- Turns the thumb of a prosthetic hand across the palm, from a small gearmotor.
- Datum: open face of the gear pocket, on the motor's axis; z into the pocket.
- Motor shaft: 1.98 mm in diameter, ending at z = 0.3, with a flat 0.7 mm from its axis up to z = 3.6.
- Mating wheel: bronze, 30 teeth, module 0.4, 20°, axis 12 mm away, teeth from z = 0.6 to 3.6. The ratio is 1:1.
- Room: a pocket 13.6 mm in diameter, from a cover at z = 0 to a bush flange at z = 4.0.
- Torque 0.1 N m, 0.2 N m at peak, at 15 rpm, both ways.
- Closed pocket, oiled.
- 20 a year.

The ratio and the mating wheel set 30 teeth of module 0.4. The free choices are how to hold the gear and what to make it from.

The pocket is 4 mm high, so a hub with a set screw has no room. The gear is a plain disc 3 mm wide with a D-shaped bore, bonded onto the shaft. It lies wholly on the flat, 0.4 mm clear of the bush and 0.6 mm clear of the cover.

The flat is the hard spot. If it carried all 0.2 N m, the pressure at its edge would reach about 410 MPa, so I use 42CrMo4 from quenched and tempered bar. The teeth have an easy life: 0.2 N m at 6 mm is 33 N, or about 77 MPa at the root.

The blank is turned, its bore broached for the flat, and the teeth are hobbed.

The model, in FreeCAD:

```python
"""Thumb gear."""

import math

import FreeCAD as App
import Part
from FreeCAD import Vector

PZ = Vector(0, 0, 1)
SIDES = (-1, 1)


def turned(point, degrees):
    """A point of a plane, turned about the origin."""
    return App.Rotation(PZ, degrees).multVec(point)


THUMB_MOTOR_SHAFT, THUMB_MOTOR_FLAT = 2, 0.7
MODULE, BACKLASH = 0.4, 0.04
THUMB_TEETH = 30
GEAR_Z = (-7.4, -4.4)
GEAR_POCKET = 4.3
THUMB_LOCK_Z = 8
THUMB_GEAR_Z = [THUMB_LOCK_Z + z for z in GEAR_Z]


def gear_teeth(teeth, z0, z1):
    """A spur gear with 20 degree involute teeth, one of them on +x."""
    pitch_r = MODULE * teeth / 2
    base_r, root_r, tip_r = pitch_r * math.cos(math.radians(20)), pitch_r - 1.25 * MODULE, pitch_r + MODULE

    def half_angle(r):
        roll = [math.tan(a) - a for a in (math.radians(20), math.acos(min(base_r / r, 1)))]
        return math.degrees((math.pi * MODULE / 2 - BACKLASH) / (2 * pitch_r) + roll[0] - roll[1])

    edges, step = [], 360 / teeth
    for k in range(teeth):
        rise, fall = (
            [turned(Vector(r, 0, z0), k * step + s * half_angle(r)) for r in (root_r, pitch_r, tip_r)]
            for s in SIDES
        )
        following = turned(Vector(root_r, 0, z0), (k + 1) * step - half_angle(root_r))
        edges += [Part.Arc(*rise).toShape(), Part.makeLine(rise[2], fall[2])]
        edges += [Part.Arc(*fall[::-1]).toShape(), Part.makeLine(fall[0], following)]
    return Part.Face(Part.Wire(edges)).extrude(PZ * (z1 - z0))


def make_thumb_gear():
    gear = gear_teeth(THUMB_TEETH, *THUMB_GEAR_Z)
    r = THUMB_MOTOR_SHAFT / 2
    half_flat = math.sqrt(r**2 - THUMB_MOTOR_FLAT**2)
    low, high = Vector(-THUMB_MOTOR_FLAT, -half_flat, 0), Vector(-THUMB_MOTOR_FLAT, half_flat, 0)
    profile = Part.Wire([Part.Arc(low, Vector(r, 0, 0), high).toShape(), Part.makeLine(high, low)])
    return gear.cut(Part.Face(profile).extrude(PZ * GEAR_POCKET))


result = make_thumb_gear()
Part.show(result)
```
